We need a way to hold a 7.1 g lithium pouch cell under a circuit board in a hand-sized flyer, 200,000 a year. Take the board's centre as the origin, in mm. The cell's upper face is 20 (x) by 22 (y), centred, and lies 0.5 below the board. Nothing else carries the cell's weight in flight.

A film thermistor, 12 long, 3.6 wide and 0.5 thick, hangs flat under the board from x = -11 to x = 1, centred on y = 0. It must touch the cell, so nothing may lie over it. Sockets stand on the board beyond x = ±10.6. The pouch mustn't be pressed on a hard edge, and a parent must be able to pull the cell off to replace it.

A flat gap of 0.5 mm between a soft pouch and a board calls for double-sided foam tape of that thickness. It holds the cell without a bracket and has no hard edge. The outline is die-cut from strip in one stroke.

It is 16 x 16 mm, so it stays 2 mm inside the cell's edges in x and 3 mm in y, and 2.6 mm clear of the sockets. A slot 10 mm long and 4.4 mm wide, open toward -x, leaves room for the thermistor: 0.4 mm at each side and 1 mm at its end. The film is as thick as the tape, so it lies against the cell.

About 210 mm² of adhesive remains. The cell's weight of 0.07 N puts only 0.3 kPa on it. The corners are rounded to 1 mm. How well the tape holds in a fall, and how cleanly it lets go, has to be tested.

The part in OpenSCAD (millimetres):

```openscad
// Cell pad. Foam tape, sticky on both faces, with a slot for the thermistor.
//
// x and y are measured from the board's centre; z = 0 is the cell's upper face, and the board's underside lies at z = 0.5.

$fn = 96;

pad_size = [16, 16, 0.5];
pad_slot = [10, 4.4];
pad_round = 1;

module pad_outline() {
    x = pad_size[0] / 2;
    y = pad_size[1] / 2;
    slot_x = pad_slot[0] - pad_size[0] / 2;
    slot_y = pad_slot[1] / 2;
    polygon([
        [-x, -y], [x, -y], [x, y], [-x, y],
        [-x, slot_y], [slot_x, slot_y], [slot_x, -slot_y], [-x, -slot_y]
    ]);
}

// Rounds the outer and the inner corners alike.
module round_corners(r) {
    offset(r = -r) offset(r = 2 * r) offset(delta = -r) children();
}

linear_extrude(height = pad_size[2])
    round_corners(pad_round) pad_outline();
```
